The spindle of an optical encoder runs at up to 2,000 rpm in two ball bearings of 8 x 19 x 6 mm with a 6 mm spacer between them. Taking the front face of the first bearing as zero, the bearings fill 0 to 18 mm. A disc carrier of 7.98 mm bore is pressed on behind them, and a magnet in it starts at 23.8 mm. In front, a cross-slide coupling, with a tongue 23 mm long, 3.8 mm wide and 3.5 mm high, drives the spindle; the coupling's body needs everything ahead of -7.8 mm. Two spring fingers on one side of the tongue make it 4.15 mm wide when free. In a 4 mm slot they press its solid side against the slot's flank, and so keep out play up to 0.14 N m. The spindle takes a tenth of that, about 0.014 N m. The air may be damp and warm, and 5,000 spindles are needed a year.

Run-out matters here, strength hardly at all. So the bearings and the disc carrier share one plain journal, ground in one set-up to 8.005 mm. The carrier then sits about 0.02 mm tight and in line with the bearings' seats. The small run-out that the inner rings and the carrier itself add is taken out when the code disc is set true on the running spindle, before its glue is cured. Stainless 303 turns well and needs no coating that would change that fit.

The journal ends at 23.5 mm, 0.3 mm short of the magnet. At zero an 11 mm shoulder, 1.5 mm long, bears on the inner ring only and keeps the wide head off the bearing's seal and outer ring.

The head is 24 mm across, so the 23 mm tongue is supported over its full length. It reaches to -7.8 mm and has a slot 4 mm wide and 4 mm deep right across. That leaves at least 0.5 mm under the tongue and 2.3 mm of solid head behind the slot. All of it comes from one bar; only the slot is milled.

CAD program (build123d, mm):

```python
"""Encoder shaft."""

import math
from build123d import *

FRONT_LENGTH, RING_LENGTH, STACK_LENGTH, REAR_LENGTH = 82, 34, 150, 70
STACK_FRONT = -FRONT_LENGTH - RING_LENGTH
STACK_REAR = STACK_FRONT - STACK_LENGTH
REAR_FACE = STACK_REAR - REAR_LENGTH
LEAD = 0.5  # lead-in chamfers
BEARING_GRIP = 0.01  # tight seats
SHAFT_REAR = -324
CROSS_D = 24
CROSS_T = 3
CROSS_FLOAT = 0.6
SLOT_W = 4
SLOT_DEPTH = 4
CODER_NOSE = SHAFT_REAR - CROSS_T - 2 * CROSS_FLOAT - REAR_FACE
CODER_BEARING = (8, 19, 6)  # 698
CODER_SPREAD = 6
CODER_SHOULDER_D = 11
CODER_SEAT = 2 * CODER_BEARING[2] + CODER_SPREAD
CARRIER_NOSE = 2.5
CARRIER_T = 3.5
GLASS_SEAT = CODER_SEAT + CARRIER_NOSE + CARRIER_T


def corner(before, point, after):
    """A corner as the path takes it: its point, or start, middle and end of the arc that rounds it."""
    p = Vector(point[:2])
    if len(point) < 3:
        return [p]
    a, b = (Vector(before[:2]) - p).normalized(), (Vector(after[:2]) - p).normalized()
    r, half = point[2], math.radians(a.get_angle(b)) / 2
    return [p + a * (r / math.tan(half)), p + (a + b).normalized() * (r / math.sin(half) - r), p + b * (r / math.tan(half))]


def outline(points, plane=Plane.XY):
    """A sketch through corner points; a third number rounds that corner."""
    if sum(a[0] * b[1] - a[1] * b[0] for a, b in zip(points, points[1:] + points[:1])) < 0:
        points = points[::-1]
    corners = [corner(*three) for three in zip(points[-1:] + points, points, points[1:] + points[:1])]
    edges = []
    for this, following in zip(corners, corners[1:] + corners[:1]):
        edges += [Edge.make_three_point_arc(*this)] if len(this) > 1 else []
        edges += [Edge.make_line(this[-1], following[0])] if (this[-1] - following[0]).length > 1e-6 else []
    return Sketch([plane * Face(Wire(edges))])


def section(points):
    """A half section (radius, z) to revolve about Z."""
    return outline(points, Plane.XZ)


CODER_JOURNAL, CODER_END = CODER_BEARING[0] + BEARING_GRIP / 2, GLASS_SEAT - 0.5
CODER_SHAFT_SIDE = [(CODER_JOURNAL - 1, CODER_END), (CODER_JOURNAL, CODER_END - LEAD), (CODER_JOURNAL, 0, 0.2), (CODER_SHOULDER_D, 0), (CODER_SHOULDER_D, -1.5, 0.2), (CROSS_D - 1, -1.5),
                    (CROSS_D, -1.5 - LEAD), (CROSS_D, -CODER_NOSE)]

with BuildPart() as part:
    revolve(section([(0, CODER_END), *[(d / 2, *rest) for d, *rest in CODER_SHAFT_SIDE], (0, -CODER_NOSE)]), Axis.Z)
    with Locations((0, 0, -CODER_NOSE)):
        Box(2 * CROSS_D, SLOT_W, 2 * SLOT_DEPTH, mode=Mode.SUBTRACT)

result = part.part
```
